Staff switch the robot on, charge it and change its fuse through an opening in the rear of its domed cover. This part carries the three fittings behind that opening.

Datum: on the deck, midway between two M4-tapped holes 72 mm apart.
- Opening: 66 mm wide, centred, and 29 mm high from the deck.
- The cover's inner face is an arc of 141 mm radius about a point 117 mm inboard of the datum. Stay inside it.
- Snap-in rocker switch: cut-out 19.2 x 12.9 mm, bezel 21 x 15 mm.
- Fuse holder: M12, 15 mm cap, nut 15 mm across flats.
- Charging socket: M8, nut 13 mm across flats.

Expect a 20 N finger push, 18 mm up. Dry indoor use, 20 a year.

An angle in 1.5 mm DC01 is enough: one laser-cut blank, one bend, then paint, since the face is seen. A 20 N push at 18 mm bends the root by 360 N mm, or 11 MPa over its 84 mm width.

The upright is 84 mm wide and 31 mm high, so it overlaps the opening by 9 mm at each side and 2 mm at the top and no gap shows. Its outer face stands 14.5 mm outboard of the screws. The corners then lie 138 mm from the cover's axis, 3 mm inside the wall.

All three fittings sit in one row, 18 mm up. The fuse goes near the middle, 1.5 mm off centre, with the socket 19.5 mm to one side and the switch 21 mm to the other. That leaves about 3 mm between the two nuts, and between fuse cap and switch bezel, and keeps everything within the 66 mm opening.

The part in CadQuery (millimetres):

```python
"""Switch panel."""

import cadquery as cq

SIDES = (1, -1)  # the panel's two ends, +x first
CLEAR = {3: 3.4, 4: 4.5, 5: 5.5, 6: 6.6}  # clearance holes by thread
SHEET_T = 1.5
PANEL_W = 84
PANEL_FOOT = (-6, 14.5)
PANEL_H = 31
PANEL_HOLES = [(s * 36, 0) for s in SIDES]
ROCKER_AT, ROCKER_CUT, JACK_AT, JACK_D, FUSE_AT, FUSE_D = (19.5, 18), (19.2, 12.9), (-21, 18), 8.2, (-1.5, 18), 12.2

front, back = PANEL_FOOT

# bent to an inside radius of one thickness
panel = (
    cq.Workplane("YZ")
    .moveTo(front, 0)
    .lineTo(back - 2 * SHEET_T, 0)
    .tangentArcPoint((back, 2 * SHEET_T), relative=False)
    .lineTo(back, PANEL_H)
    .lineTo(back - SHEET_T, PANEL_H)
    .lineTo(back - SHEET_T, 2 * SHEET_T)
    .tangentArcPoint((back - 2 * SHEET_T, SHEET_T), relative=False)
    .lineTo(front, SHEET_T)
    .close()
    .extrude(PANEL_W / 2, both=True)
)

foot_holes = cq.Workplane("XY").pushPoints(PANEL_HOLES).circle(CLEAR[4] / 2).extrude(SHEET_T)

cutouts = (
    cq.Workplane("XZ", origin=(0, back, 0))
    .moveTo(*ROCKER_AT)
    .rect(*ROCKER_CUT)
    .moveTo(*JACK_AT)
    .circle(JACK_D / 2)
    .moveTo(*FUSE_AT)
    .circle(FUSE_D / 2)
    .extrude(SHEET_T)
)

result = panel.cut(foot_holes).cut(cutouts)
```
